Datum: bottle axis and this part's lower edge. 100,000 a year.
- Job: outer body of a flip lid, carrying cover, button, lock and strap.
- Threaded inner cap: 68 mm deck between heights 20 and 22, with a flat 32.9 in front; 63.8 mm sleeve below. Each side has a 4 mm key, 1.2 proud, and a barb reaching radius 32.65 at height 4.2. Pushes out by hand.
- Button: 16.5 wide, from 13 below to 12 above its 3 mm pin, which lies 37 in front, 17 up. Rocks 12.5° against a coil spring, 4.5 across, seated 34 in front, 8 up.
- Cover: knuckles 20.8 wide overall on a 3 mm pin, 41 behind, 26 up. Heels 16 mm from the pin must stop it at 175°, with 30 N at 82 mm. A spring of 0.55 mm wire, coiled round the pin, opens it; its lower leg runs 5 mm forward from under the pin and rests 23.7 up.
- Strap: tab 15.5 wide on a 3 mm bar, 22 long, 42.5 behind, 4.5 up; 100 N.
- Lock: curved bolt round the sleeve; knob 7.4 × 5.6, 10.1 up, moving from 31.5° to 36.5° right of the button. Its tip passes 65 N inward at radius 33.5. A sprung bump above the knob, 1.7 wide and 0.9 high, peaks 17.7 up and must hold the slider at both ends.

PP, injection-moulded, gives a tough shell that can flex as the inner cap clicks in. The barrel is 72 mm across and 22 high, parted just under its widest line, with 1° of draft. One slide forms pocket and window, and two form the tower's sides and pin holes.

A 1.8 mm seat ring lies under the cap's deck, so the strap's pull goes up into the deck. Guides either side of each key take the screwing torque, and their lower ends catch the barbs by about 0.4 mm.

The tower's cheeks are about 3.6 mm thick at the hinge and 3.1 at the strap's bar. The bar's ends bear on 2.7 mm of each, so 100 N gives 50 / (3 × 2.7) = 6 MPa. Their back edges follow the cover's heels at 175°. Pin holes are 2.85 mm, to grip smooth 3 mm dowels.

The button's pocket leaves 0.3 mm each side. Its floor has a wall at radius 33.4 that backs the lock's tip, and two pads stop the pressed button.

The part in CadQuery (millimetres):

```python
"""Collar."""

from math import asin, cos, radians, sin, tan
import cadquery as cq

WALL, DRAFT = 1.8, 1
PLAY = 0.3  # between moulded pieces that pass each other
LID_H = 22
LID_R = 36
LID_EDGE_R = 35.5
FRONT_Y, FRAME_W, SILL = -41, 22, 3
DECK = 2
DECK_R = 34
DECK_FLAT = -32.9
CAP_PLAY = 0.15
SKIRT_IN, BACK_SHIFT = 33.8, 6  # the collar's bore
SLEEVE_OUT = 31.9
SLEEVE_IN = 30.2
KEY_W = 4
KEY_T = 1.2
GUIDE_T = 1.3
CLICK_Z = 4.5
FLOOR_Y, STOP_Y, STOP_W, STOP_Z = -34, -35, 3.6, 6.8  # the button's pocket
TOWER_W, FORK_W = 28.6, 21.4  # the tower, outside and inside, at the hinge
CHEEKS_W, STRAP_ROOM, CHEEK_H = 22.8, 16.2, 15  # and at the strap
CEILING = LID_H - DECK
SEAT_R, SEAT_Z = SLEEVE_OUT + CAP_PLAY, CEILING - WALL
PIN_TIGHT = 2.85
HINGE, PIVOT, STRAP_BAR = (41, 26), (-37, 17), (42.5, 4.5)
COVER_R = 35
HEEL_Y = -5
HEEL_Z = 16
OPEN = 175
BUTTON_W = 16.5
BUTTON_CORNER = 2.5
PEG_D, PEG_L, PEG_Z = 3.2, 1.5, -9
POCKET_X = BUTTON_W / 2 + PLAY
TORSION_R = 2
TORSION_WIRE = 0.55
LEG_SEAT = TORSION_R + TORSION_WIRE / 2
LOCK_AT, LOCK_TRAVEL, LOCK_Z, WINDOW_H = 31.5, 5, 10.1, 6
KNOB_W = 7.4
KNOB_H = 5.6
KNOB_CORNER = 2
MARKS_X, MARK_Z = (16.5, 22.5), 2.7
BOLT_PLAY = 0.2
CRANK_AT = 15.8
ANVIL_R = 33.4
TIP_T = 1.6
TIP_TOP = 11.2
ARM_Z = 4.2
ARM_H = 2.5
BUMP_W, BUMP_H, DETENT, DETENT_PRELOAD = 1.7, 0.9, 0.7, 0.15
BUMP_Z, WINDOW_AT = ARM_Z + ARM_H + BUMP_H, LOCK_AT + LOCK_TRAVEL / 2
BOLT_IN, TIP_OUT = SLEEVE_OUT + BOLT_PLAY, ANVIL_R + BOLT_PLAY / 2 + TIP_T
TAB_T = 1.5
WEB_T = 1.5
WEB_GAP = 0.2
SWING = 160
FOLD_R = WEB_T + WEB_GAP / 2
TAB_FACE = FOLD_R + TAB_T


def lean(height):
    """How far a drafted wall leans over this height."""
    return height * tan(radians(DRAFT))


def outline(*corners):
    """A face through the corners (u, v) or (u, v, radius)."""
    face = cq.Sketch().polygon([c[:2] for c in (*corners, corners[0])])
    for u, v, *radius in corners:
        if any(radius):
            face = face.vertices(cq.selectors.NearestToPointSelector((u, v, 0))).fillet(radius[0]).reset()
    return face


def both_sides(*corners):
    """The same, from the corners of its right half."""
    return outline(*corners, *[(-u, *rest) for u, *rest in reversed(corners)])


def turned(*corners):
    """The solid that the corners (r, z) or (r, z, radius) sweep round the z axis."""
    return cq.Workplane("XZ").placeSketch(outline(*corners)).revolve(360, (0, 0, 0), (0, 1, 0))


def facing(y):
    """The workplane at y that faces the front: u is x, v is z."""
    return cq.Workplane("XZ", origin=(0, y, 0))


def polar(r, angle):
    """The point (x, y) at radius r, so many degrees to the right of the button."""
    return r * sin(radians(angle)), -r * cos(radians(angle))


def pocket():
    """The room for the button, open at the top, with a recess in its floor for the bolt's tip."""
    recess = (
        cq.Workplane(origin=(0, 0, STOP_Z))
        .placeSketch(outline((POCKET_X - STOP_W, FLOOR_Y), (POCKET_X, FLOOR_Y), (POCKET_X, -SLEEVE_IN), (POCKET_X - STOP_W, -SLEEVE_IN)))
        .extrude(TIP_TOP - STOP_Z)
        .cut(cq.Workplane().circle(ANVIL_R).extrude(LID_H))
    )
    depth = FLOOR_Y - FRONT_Y + 1
    flare = depth * tan(radians(0.7))
    back = both_sides((POCKET_X, SILL, BUTTON_CORNER + PLAY), (POCKET_X, LID_H + 1))
    front = both_sides((POCKET_X + flare, SILL - flare, BUTTON_CORNER + PLAY + flare), (POCKET_X + flare, LID_H + 1))
    room = facing(FLOOR_Y).placeSketch(back, front.moved(cq.Location((0, 0, depth)))).loft()
    return room.union(recess)


def window():
    """The room that the knob sweeps through the collar. Its left end runs straight to the front, its right end flares."""
    wall_r, unlocked = SKIRT_IN + lean(SEAT_Z - LOCK_Z), radians(LOCK_AT + LOCK_TRAVEL)
    left = wall_r * sin(radians(LOCK_AT) - asin(KNOB_W / 2 / wall_r))
    bottom = LOCK_Z - KNOB_H / 2 - 0.05  # the detent holds the knob down on the sill
    top = bottom + WINDOW_H
    sections = []
    for y in (-24, -35):
        right = (KNOB_W / 2 - y * sin(unlocked)) / cos(unlocked)
        section = outline((left, bottom, KNOB_CORNER), (right, bottom, KNOB_CORNER), (right, top, KNOB_CORNER), (left, top, KNOB_CORNER))
        sections.append(section.moved(cq.Location((0, 0, -y))))
    return facing(0).placeSketch(*sections).loft()


def padlock(shut):
    """The mark for one position of the lock."""
    plane = facing(-25)
    mark = plane.center(0, 1).slot2D(3, 2, 90).slot2D(2, 1, 90).extrude(10)
    if not shut:
        mark = mark.cut(facing(-25).center(-0.7, 1.2).rect(1, 0.8).extrude(10))
    body = facing(-25).rect(2.6, 2).extrude(10).edges("|Y").fillet(0.3)
    return mark.union(body).cut(facing(-25).rect(0.5, 1).extrude(10))


def heel(z):
    """The point (y, z) of the cover's heel so far above the hinge, from the hinge."""
    return HEEL_Y - lean(z), z


def tower_side():
    """The outline (y, z) of the tower, whose back edge lies on the heel of the open cover."""
    def stop(height):
        y, z = heel(height)
        turn = radians(-OPEN)
        return HINGE[0] + y * cos(turn) - z * sin(turn), HINGE[1] + y * sin(turn) + z * cos(turn)
    top = stop(-4.5)
    return outline((31, 0), (STRAP_BAR[0] + 4.5, 0, 4), stop(HEEL_Z), (*top, 4), (HINGE[0] - 4.2, top[1], 4), (HINGE[0] - 6, LID_H), (31, LID_H))


middle, half = LID_H / 2, FRAME_W / 2

# Barrel
collar = turned((0, 0), (LID_EDGE_R, 0, 0.5), (LID_R + 0.1, middle, 70), (LID_EDGE_R, LID_H, 0.5), (0, LID_H))

# Button frame, blended into the barrel
frame = cq.Workplane().placeSketch(both_sides((half, FRONT_Y, 1), (half + 0.5, -34.7, 2.5), (half + 5, -31.5))).extrude(LID_H)
collar = collar.union(frame)

# Tower: two cheeks that carry the strap and stop the cover, and spread to take the hinge
tower = (
    facing(HINGE[0])
    .placeSketch(outline((STRAP_ROOM / 2 + lean(CHEEK_H), 0), (CHEEKS_W / 2, 0), (CHEEKS_W / 2, CHEEK_H - 1.5), (TOWER_W / 2, LID_H - 1.5),
                         (TOWER_W / 2, LID_H + 10), (FORK_W / 2 + lean(10), LID_H + 10), (FORK_W / 2, LID_H - 0.5), (STRAP_ROOM / 2, CHEEK_H)))
    .extrude(12, both=True)
    .intersect(cq.Workplane("YZ").placeSketch(tower_side()).extrude(TOWER_W, both=True))
    .mirror("YZ", union=True)
)
collar = collar.union(tower)

# Shelf for the hinge spring's leg, and the drafted wall under it
shelf = (
    cq.Workplane("YZ")
    .placeSketch(outline((LID_R - 1, CEILING), (HINGE[0] - 3, CEILING), (HINGE[0] - 3.1, HINGE[1] - LEG_SEAT),
                         (COVER_R + 0.5, HINGE[1] - LEG_SEAT), (COVER_R + 0.4, LID_H), (LID_R - 1, LID_H)))
    .extrude(STRAP_ROOM, both=True)
    .union(turned((0, middle - 1), (LID_R + 0.05, middle - 1), (LID_R + 0.2, LID_H), (0, LID_H)))
    .intersect(cq.Workplane(origin=(0, HINGE[0], CHEEK_H - 6)).rect(STRAP_ROOM + 0.4, 20).extrude(LID_H, taper=DRAFT))
)
collar = collar.union(shelf)

# Gusset, sloped to the strap when it is swung right up
slope = cq.Plane(origin=(0, *STRAP_BAR), xDir=(1, 0, 0), normal=(0, cos(radians(SWING)), sin(radians(SWING))))
gusset = (
    cq.Workplane(origin=(0, LID_R - 1.5 + 9.5 / 2, CEILING))
    .rect(2, 9.5)
    .extrude(-CEILING, taper=DRAFT)
    .intersect(cq.Workplane(slope).workplane(offset=TAB_FACE + 0.2).rect(100, 100).extrude(100))
)
collar = collar.union(gusset)

# Bore, with room for the bolt's crank, and the seat and the recess for the spout cap's deck
collar = collar.cut(turned((0, 0), (SKIRT_IN + lean(SEAT_Z), 0), (SKIRT_IN, SEAT_Z), (0, SEAT_Z)))
crank = CRANK_AT + LOCK_TRAVEL
crank_room = (
    cq.Workplane()
    .polyline([polar(BOLT_IN, 13), polar(TIP_OUT + 0.2, 13), polar(TIP_OUT + 0.2, crank - 0.5), polar(SKIRT_IN, crank + 4.5),
               polar(BOLT_IN, crank)])
    .close()
    .offset2D(lean(TIP_TOP), "intersection")
    .extrude(TIP_TOP, taper=DRAFT)
)
collar = collar.cut(crank_room)
# Round, with a flat in front, so that the spout cap goes into the collar one way only
deck_r, deck_flat = DECK_R + CAP_PLAY, DECK_FLAT - CAP_PLAY
deck_room = turned((0, CEILING), (deck_r, CEILING), (deck_r + lean(DECK), LID_H), (0, LID_H)).intersect(
    cq.Workplane("YZ")
    .polyline([(deck_flat, CEILING), (LID_R, CEILING), (LID_R, LID_H), (deck_flat - lean(DECK), LID_H)])
    .close()
    .extrude(LID_R, both=True)
)
collar = collar.cut(deck_room)

# What bears on the sleeve: a thicker wall behind the tower, the pocket's floor and two guides for each key
back_r = SEAT_R + BACK_SHIFT
back_wall = (
    cq.Workplane(origin=(0, 0, 0.5))
    .circle(SKIRT_IN + 0.6)
    .extrude(SEAT_Z - 0.5)
    .cut(turned((0, 0), (back_r + lean(SEAT_Z), 0), (back_r, SEAT_Z), (0, SEAT_Z)).translate((0, -BACK_SHIFT, 0)))
)
edge, bevel = BUTTON_W / 2 + 0.2, 3.4  # the bevel lets the bolt's tip pass when the slider is put in
pocket_floor = (
    cq.Workplane(origin=(0, 0, SEAT_Z))
    .placeSketch(outline((-edge, FLOOR_Y - 2), (edge, FLOOR_Y - 2), (edge, -ANVIL_R),
                         (edge - bevel * tan(radians(LOCK_AT + LOCK_TRAVEL)), bevel - ANVIL_R), (-edge, bevel - ANVIL_R)))
    .extrude(-SEAT_Z, taper=DRAFT)
)
guides = (
    cq.Workplane(origin=(0, 0, SEAT_Z))
    .rarray(2 * DECK_R - 2, KEY_W + 2 * CAP_PLAY + GUIDE_T, 2, 2)
    .rect(3.5, GUIDE_T)
    .extrude(CLICK_Z - SEAT_Z, taper=0.7)
)
collar = collar.union(back_wall).union(pocket_floor).union(guides)
collar = collar.cut(turned((0, 0), (SEAT_R + 0.25, 0), (SEAT_R - 0.02, CEILING - 0.4), (SEAT_R + 0.3, CEILING), (0, CEILING)))
flare = WALL * tan(radians(2))
key_room = (
    cq.Workplane(origin=(0, 0, CEILING))
    .rect(2 * (SLEEVE_OUT + KEY_T + PLAY + flare), KEY_W + 2 * (CAP_PLAY + flare))
    .extrude(-WALL, taper=2)
)
collar = collar.cut(key_room)

# Pocket with its cored sill, the button's two stops and a peg for its spring
collar = collar.cut(pocket())
core = (
    cq.Workplane()
    .placeSketch(both_sides((half - WALL, FRONT_Y + WALL, 1), (half - WALL, STOP_Y - 0.6, 1)))
    .extrude(SILL - WALL)
)
collar = collar.cut(core)
stop_h = STOP_Z - SILL + 0.5
stops = (
    facing(FLOOR_Y)
    .center(0, STOP_Z - stop_h / 2)
    .rarray(2 * POCKET_X - STOP_W + 0.2, 1, 2, 1)
    .rect(STOP_W + 0.2, stop_h)
    .extrude(FLOOR_Y - STOP_Y)
)
peg = facing(FLOOR_Y).center(0, PIVOT[1] + PEG_Z).circle(PEG_D / 2).extrude(PEG_L, taper=3)
collar = collar.union(stops).union(peg)

# Lock window and its marks
collar = collar.cut(window())
mark_band = turned((LID_EDGE_R - 0.5, 0), (LID_EDGE_R + 0.4, 0), (LID_R + 0.2, 6), (LID_EDGE_R - 0.5, 6))
for x in MARKS_X:
    collar = collar.union(padlock(shut=x == MARKS_X[0]).translate((x, 0, MARK_Z)).intersect(mark_band))

# Tooth whose flanks press on the slider's bump at both ends of its travel
flank, tip = BUMP_W / 2 - 0.1, LOCK_Z + BUMP_Z - DETENT
flat = polar(BOLT_IN + 0.3, LOCK_TRAVEL / 2)[0] - 0.1 - (DETENT - DETENT_PRELOAD) * flank / BUMP_H
tooth = (
    facing(-BOLT_IN - 0.3)
    .placeSketch(both_sides((flat, tip), (flat + flank, tip + BUMP_H), (flat + flank, SEAT_Z)))
    .extrude(2)
    .rotate((0, 0, 0), (0, 0, 1), WINDOW_AT)
)
collar = collar.union(tooth)

# Holes for the three pins
pins = cq.Workplane("YZ").pushPoints([HINGE, PIVOT, STRAP_BAR]).circle(PIN_TIGHT / 2).extrude(TOWER_W, both=True)
collar = collar.cut(pins)

result = collar
```
